Four finger blocks hang under this part, 90° apart, and an operator moves them in or out to suit the goods.
- Each block has two M4 threads 10 mm apart, square to its direction of travel. Their line must move from 23.5 to 39 mm from the centre and stop there at both ends.
- The screws go in from above, are tightened to 1.2 N m (about 1,500 N each) and are reset often. All four blocks must be set alike by eye.
- A 17.96 mm bush passes through the centre.
- A 4 mm pin, 24 mm long, crosses the bush at 45° to the blocks, 2.4 mm below the top face, and must be trapped there.
- An air block 39 mm across sits on top, held by four M3 screws from below on a radius of 13.5 mm, in line with the blocks.
- Screwdrivers pass at 45° on a radius of 25 mm.
- Reach: 50 mm from the centre at most. 400 a year.

A cross leaves the corners open for the screwdrivers, where a round plate would need holes. It is milled from 6061 plate, 10 mm thick, with arms 21 mm wide that reach 45.5 mm.

Each arm has two slots of 4.2 mm under channels 7.5 mm wide and 6 deep. The heads lie below the surface, on 4 mm of metal. A channel is 22.5 mm long and a head 7 mm, so the heads themselves stop after 15.5 mm. The flat under a head is at least 6.53 mm across, so about 8.1 mm² of it bears beside its slot: 1,500 N gives 185 MPa, two thirds of what 6061-T6 yields at.

Seven ticks, 2.5 mm apart, are engraved on the rib between the channels, next to the heads that they are read against.

The pin lies in a milled bed 4.5 mm deep and 27 long. The air block covers it, so the pin needs no fastening. The M3 heads sink 6.5 mm into the underside.

CAD program (build123d, mm):

```python
"""Cross plate."""

import math
from build123d import *

LEAD_IN = 0.5  # lead_in's default, which this part does not use
EDGE = 0.4  # chamfer on the outline and on the upper mouth of the bush's bore
MOUNT_PITCH = 10
MOUNT_X = 3
FINGERS = 4
GAP = 41
SLIDE = 15.5
PLATE_T, ARM_LEN, ARM_W, ARM_END_R, ARM_ROOT_R = 10, 45.5, 21, 4, 6
SLOT_W, SLOT_LEN, CHANNEL_W, CHANNEL_DEPTH = 4.2, 22, 7.5, 6
MOUNT_HEAD = 7
CHANNEL_LEN = SLIDE + MOUNT_HEAD  # the screw heads stop at its ends
SLOT_START = GAP / 2 + MOUNT_X
SLOT_MID = SLOT_START + SLIDE / 2
TICKS, TICK_PITCH, TICK_DEPTH = 7, 2.5, 0.25  # one tick is 5 mm of gap
TIE_R = 13.5
TIE_HOLE = 3.2
TIE_BORE = 6.5
TIE_SINK = 6.5
BUSH_SEAT = 18
PIN_SLOT = 4.04
PIN_ANGLE = 45
PIN_BED_LEN = 27
PIN_BED_DEPTH = 4.5
DOWN = (Align.CENTER, Align.CENTER, Align.MAX)


def polar(radius, angle):
    return radius * math.cos(math.radians(angle)), radius * math.sin(math.radians(angle))


def facing(point, normal):
    """The place on a face at point, with z along its outward normal."""
    return Plane(origin=point, z_dir=normal).location


def rounded(plane, corners):
    """A polygon on plane; a corner's third number is its radius."""
    with BuildSketch(plane) as outline:
        Polygon(*[c[:2] for c in corners], align=None)
        for u, v, *radius in corners:
            if any(radius):
                fillet(outline.vertices().sort_by_distance((u, v, 0))[0], radius[0])
    return outline.sketch


def sink(d, depth):
    """A flat-bottomed hole at the current locations."""
    Cylinder(d / 2, depth, align=DOWN, mode=Mode.SUBTRACT)


def lead_in(d, size=LEAD_IN):
    """The chamfer on a hole's mouth at the current locations."""
    Cone(d / 2, d / 2 + size, size, align=DOWN, mode=Mode.SUBTRACT)


TIES = [polar(TIE_R, 90 * k) for k in range(4)]


def cross_outline():
    """Corners of the four arms, anticlockwise."""
    arm = [(ARM_LEN, -ARM_W / 2, ARM_END_R), (ARM_LEN, ARM_W / 2, ARM_END_R), (ARM_W / 2, ARM_W / 2, ARM_ROOT_R)]
    corners = []
    for _ in range(FINGERS):
        corners += arm
        arm = [(-y, x, r) for x, y, r in arm]
    return corners


with BuildPart() as plate:
    extrude(rounded(Plane.XY, cross_outline()), PLATE_T, dir=(0, 0, 1))
    chamfer(plate.edges().filter_by(Plane.XY), EDGE)
    # Twin slots in each arm, with channels for the screw heads
    for length, width, depth in ((SLOT_LEN, SLOT_W, PLATE_T), (CHANNEL_LEN, CHANNEL_W, CHANNEL_DEPTH)):
        with BuildSketch(Plane.XY.offset(PLATE_T)):
            with PolarLocations(SLOT_MID, FINGERS), GridLocations(0, MOUNT_PITCH, 1, 2):
                SlotOverall(length, width)
        extrude(amount=-depth, mode=Mode.SUBTRACT)
    # Scale on the rib between the channels, read at the screws
    with PolarLocations(SLOT_START, FINGERS), Locations([(k * TICK_PITCH, 0, PLATE_T) for k in range(TICKS)]):
        Box(TICK_DEPTH * math.sqrt(2), MOUNT_PITCH, TICK_DEPTH * math.sqrt(2), rotation=(0, 45, 0), mode=Mode.SUBTRACT)
    with Locations((0, 0, PLATE_T)):
        sink(BUSH_SEAT, PLATE_T)
        lead_in(BUSH_SEAT, EDGE)
    # Bed for the ends of the cross pin, which the air block covers
    with BuildSketch(Plane.XY.offset(PLATE_T)):
        SlotOverall(PIN_BED_LEN, PIN_SLOT, rotation=90 + PIN_ANGLE)
    extrude(amount=-PIN_BED_DEPTH, mode=Mode.SUBTRACT)
    with Locations([facing((x, y, 0), (0, 0, -1)) for x, y in TIES]):
        sink(TIE_HOLE, PLATE_T)
        sink(TIE_BORE, TIE_SINK)

result = plate.part
```
